The six wing panels of a toy satellite each need a printed solar-cell face, 600,000 a year. A panel's top is 14.6 x 12.1 mm with a 0.25 mm bevel round it. Two of the six have a pair of 1.8 mm holes to hide, 3.8 mm either side of the middle and centred 2.05 mm from one long edge. Four have slits running 2.35 mm in from the opposite long edge, beside a small spring finger. One shape should suit all six; it is put on by hand and rubbed by fingers indoors.

Film is the cheapest way to put a fine printed pattern on a small flat face. PET stands up to rubbing, and at 0.15 mm it hardly adds to the panel's thickness.

The sticker is 13.2 x 10.7 mm, which leaves a rim of 0.7 mm all round. That keeps its edge off the bevel, where it would lift, and makes a frame that hides small errors in placing. Corners are rounded to 0.5 mm so that they do not peel.

The holes begin 1.15 mm from the panel's edge, so the film covers them by 0.45 mm, and it stays 0.45 mm off the bevel. A hand easily strays by 0.3 mm, which still leaves 0.15 mm at either. A rim of 1.1 mm would cover the holes by only 0.05 mm, and a sticker set slightly off would show a sliver of hole. At the other edge the film covers the inner 1.65 mm of the slits, near the finger's root, where the finger moves least.

One die cuts all six.

The part in CadQuery (millimetres):

```python
"""Panel sticker."""

import cadquery as cq

FILM = 0.15  # stickers
PANEL_L = 14.6
PANEL_W = 12.1
PANEL_RIM = 0.7  # the film's edge lies halfway between the panel's bevel and its holes

width = PANEL_L - 2 * PANEL_RIM
height = PANEL_W - 2 * PANEL_RIM
r = 0.5

result = (
    cq.Workplane("XY")
    .rect(width, height)
    .extrude(FILM)
    .edges("|Z")
    .fillet(r)
)
```
